Design one cap for both ends of a robot's steel beam, an open box section that people walk past.

Datum: the beam's end face, the middle of its width, its underside; x outward, z up.
- Beam: 140 mm wide, 90 mm high, corners rounded at 9 mm, painted.
- Threads: M4 in the underside at x = -7.5, y = ±45.
- Two guide rails on top stop 30 mm short of the end and stand up to z = 111.5. Seen from the end, they should be covered.
- A belt anchor on top begins 15 mm in from one end and 28 mm from the other; do not reach past its face.
- The cap may reach 70 mm past the end.
- Knocks and cleaning only, in warm air with some oil.
- Make 600 a year with a simple tool.

The cap slips over the beam's end like a lid and is held from below, where the screws do not show. It is ABS with an even 3 mm wall. The nose takes the knocks, so each inner face there is set in square to its outer one; an inside merely shifted back along the beam would leave the slope at the top only 1.5 mm thick. The cap laps the beam by 14 mm, with the M4 screws near the middle of the lap. A lap of 15 mm would bring the rim right up to the belt anchor at one end. The anchor can shift 0.3 mm in its screw holes, the cap only 0.25 mm in its own, and then the cap's screws would not line up. The gap of 1 mm takes both shifts and leaves 0.45 mm.

The tool should only open and shut, so the cap is pulled along the beam with 1 degree of draft. That draft eats into the fit: the play on each side is 1.2 mm at the rim and about 0.95 mm where the beam ends. A box section 140 mm wide may be 1.1 mm over size, which is 0.55 mm a side, and paint adds about 0.1 mm, so about 0.3 mm a side is left. With a play of 0.4 mm at the rim, such a beam would be about 0.5 mm a side too wide for the cap. Below the beam 0.4 mm is enough, because the cap's top stands well clear and lets it drop. The cap goes on by hand, and the screws keep it from rattling. The two screw holes lie across the pull and are drilled in a jig.

The top rises to z = 115, just above the rails, and hides their ends. Outward the cap reaches about 59 mm. Its underside rakes back and its sides taper in, so it narrows toward the nose. Left sharp, the edges of the tapered sides would be nearly square along the top, and people walk past them. So the edges are rounded at 5 mm, in one line from the rim along the top, round the nose and back underneath. Inside they have 2 mm, which keeps the wall even and clears the beam's rounder corners. Left and right halves mirror each other, so the same cap fits both ends.

The part in build123d (millimetres):

```python
"""Beam cap."""

import functools
import math
from build123d import *

RIGHT = (1, 0, 0)
BACK = (0, 1, 0)
UP = (0, 0, 1)
DOWN = (0, 0, -1)
CUT = Mode.SUBTRACT
CLEAR = {3: 3.4, 4: 4.5, 5: 5.5, 6: 6.6, 8: 9, 10: 11, 12: 14}
COUNTERBORE = {4: 8, 5: 10, 6: 11, 8: 15}
CAP_WALL, DRAFT, CAP_PLAY, CAP_GRIP = 3, 1, 0.4, 3.3
CAP_SIDE_PLAY, CAP_EDGE = 1.2, 5  # room for an oversize, painted beam; the rounding of the outer edges
BEAM_W = 140
BEAM_Y = BEAM_W / 2
CAP_LAP = 14  # stays 1 mm clear of the belt anchor
CAP_SCREWS = [(-7.5, y, -CAP_GRIP) for y in (-45, 45)]
PLANES = {"x": (Plane.YZ, 1, RIGHT), "y": (Plane.XZ, -1, BACK), "z": (Plane.XY, 1, UP)}


def round_corner(before, corner, after):
    """A sharp corner's point, or the three points of its arc."""
    at, r = Vector(*corner[:2]), corner[2] if len(corner) > 2 else 0
    if not r:
        return [at]
    a, b = ((Vector(*q[:2]) - at).normalized() for q in (before, after))
    half = math.radians(a.get_angle(b)) / 2
    return [at + a * (r / math.tan(half)), at + (a + b).normalized() * (r / math.sin(half) - r), at + b * (r / math.tan(half))]


def prism(axis, corners, a, b, mode=Mode.ADD, draft=0):
    """An outline of corners (u, v) or (u, v, radius), extruded along the axis from a to b."""
    plane, sign, way = PLANES[axis]
    with BuildSketch(plane.offset(sign * min(a, b))) as sketch:
        with BuildLine():
            arcs = [round_corner(*three) for three in zip(corners[-1:] + corners, corners, corners[1:] + corners[:1])]
            for arc, following in zip(arcs, arcs[1:] + arcs[:1]):
                if len(arc) == 3:
                    ThreePointArc(*arc)
                if (arc[-1] - following[0]).length > 1e-6:
                    Line(arc[-1], following[0])
        make_face()
    return extrude(sketch.sketch, abs(b - a), dir=way, taper=draft, mode=mode)


def rectangle(us, vs, r=0):
    return [(us[0], vs[0], r), (us[1], vs[0], r), (us[1], vs[1], r), (us[0], vs[1], r)]


def about(middle, size):
    return (middle - size / 2, middle + size / 2)


def turned(profile, mode=Mode.ADD):
    """A profile of (radius, z), revolved about z."""
    with BuildSketch(Plane.XZ) as sketch:
        Polygon(*profile, align=None)
    revolve(sketch.sketch, Axis.Z, mode=mode)


def hole(points, out, d, depth, blind=False, tap=0, ream=False, sink=None, cone=0):
    """Holes into the face that looks toward out. tap: the pitch; sink: a counterbore (d, depth); cone: a countersink's d."""
    core, end = d - tap - 0.2 * ream * blind, depth + (3 * tap + 2 * ream) * blind
    mouth = [(sink[0] / 2, 0), (sink[0] / 2, -sink[1]), (d / 2, -sink[1])] if sink else [(max(cone, d) / 2, 0), (d / 2, (d - cone) / 2)][: 1 + bool(cone)]
    floor = [(core / 2, -depth), (core / 2, -end)] if (tap or ream) and blind else []
    point = core / 2 * math.tan(math.radians(20)) * blind
    with BuildPart(mode=Mode.PRIVATE) as cutter:
        turned([(0, 0), *mouth, (d / 2, -depth), *floor, (0, -end - point)])
    add([place * cutter.part for place in spots(points, out)], mode=CUT)


def cleared(points, out, size, depth, sunk=0):
    hole(points, out, CLEAR[size], depth, sink=(COUNTERBORE[size], sunk) if sunk else None)


def spots(points, out=UP):
    return [Location(Plane(p, z_dir=out)) for p in points]


PIECES = {}
PLASTIC = "#dcdcdc plastic"


def listed(shape, name, **entry):
    shape.label = name
    PIECES[name] = entry
    return shape


def made(name, material, finish, **more):
    def wrap(make):
        return functools.cache(functools.wraps(make)(lambda: listed(make(), name, folder=make.__name__[5:], material=material, finish=finish, **more)))

    return wrap


def inset(corners, wall):
    """An outline, its corners counter-clockwise, with every side and arc that far in."""
    points, inner = [Vector(*corner[:2]) for corner in corners], []
    for before, at, after, (_, _, *r) in zip(points[-1:] + points, points, points[1:] + points[:1], corners):
        a, b = (at - before).normalized(), (after - at).normalized()
        q = at + Vector(-a.Y - b.Y, a.X + b.X) * (wall / (1 + a.dot(b)))
        inner.append((q.X, q.Y, *[radius - wall for radius in r]))
    return inner


def beam_cap_skin(wall=0):
    """The cap as a solid, that far inside its outer face."""
    side, under, top, tip, chin, nose = BEAM_Y + CAP_SIDE_PLAY + CAP_WALL, -CAP_WALL - CAP_PLAY, 115, 62, 24, 38
    rim = -CAP_LAP - 2 * wall  # the inside runs out through the rim
    lean = lambda x: (x + CAP_LAP) * math.tan(math.radians(DRAFT))
    profile = [(rim, under + lean(rim)), (chin, under + lean(chin), 8), (tip, top - 14, 12), (tip - 22, top - lean(tip - 22), 25), (rim, top - lean(rim))]
    half = [(rim, lean(rim) - side), (chin, lean(chin) - side, 24), (tip + 1, -nose)]
    with BuildPart(mode=Mode.PRIVATE) as p:
        prism("y", inset(profile, wall), -side - 1, side + 1)
        prism("z", inset(half + [(x, -y, *r) for x, y, *r in half[::-1]], wall), under - 1, top + 1, Mode.INTERSECT)
        fillet([e for e in p.edges() if abs(e.tangent_at(0.5).X) > 0.1], CAP_EDGE - wall)  # from the rim round the nose and back
    return p.part


@made("Beam cap", "ABS", PLASTIC)
def make_beam_cap():
    with BuildPart() as p:
        add(beam_cap_skin())
        add(beam_cap_skin(CAP_WALL), mode=CUT)
        cleared([(x, y, -CAP_WALL - CAP_PLAY) for x, y, _ in CAP_SCREWS], DOWN, 4, CAP_WALL + CAP_PLAY)  # right through the drafted floor
    return p.part


result = make_beam_cap()
```
